- Gives a school desk bin a face: a surround for the two round sensor cans that look out of its front wall.
- Datum: the point midway between the cans, on the wall's front face.
- Cans: 16 mm across, centred 13 mm to each side, standing 5 mm out of the wall. Their front ends must stay uncovered and in front of this part.
- Wall: flat MDF, free for 45 mm to each side and 20 mm upward.
- The cans are already in place when it goes on, and they may locate it. It stays on when the sensor is changed from behind.
- No load beyond handling; dry classrooms.
- The bin's walls are 3 mm MDF. 1,000 a year, no tooling.

A pair of glasses turns the cans into eyes, and a flat outline is enough for it. I cut it by laser from the bin's 3 mm MDF, which leaves the cans 2 mm proud.

The holes are 16.4 mm on 26 mm centres, so the plate slips over the cans and needs no marking out. Glue holds it to the wall only, and the cans can still be withdrawn from behind.

Each rim has a 10 mm outer radius, which leaves 1.8 mm of sheet at its thinnest. The whole is 46 x 20 mm. A bridge joins the rims along their upper half and is about 9 mm deep at the middle, so the thin rims are not what holds the two halves together. The nose below is an arc of 3.2 mm radius that touches both rims.

The part in build123d (millimetres):

```python
"""Spectacles."""

import math
from build123d import *

SHEET = 3  # measured for each batch of MDF (2.8 to 3.2): only the plate's thickness follows it
EYE_PITCH = 26
EYE_HOLE = 16.4
RIM_R = 10
NOSE_R = 3.2

drop = math.sqrt((RIM_R + NOSE_R) ** 2 - (EYE_PITCH / 2) ** 2)  # the nose's arc touches both rims
with BuildPart() as spectacles:
    with BuildSketch():
        with Locations((0, RIM_R)):
            Rectangle(EYE_PITCH, RIM_R, align=(Align.CENTER, Align.MAX))
        Polygon((-EYE_PITCH / 2, 0), (0, -drop), (EYE_PITCH / 2, 0), align=None)
        with GridLocations(EYE_PITCH, 0, 2, 1):
            Circle(RIM_R)
            Circle(EYE_HOLE / 2, mode=Mode.SUBTRACT)
        with Locations((0, -drop)):
            Circle(NOSE_R, mode=Mode.SUBTRACT)
    extrude(amount=SHEET)

result = spectacles.part
```
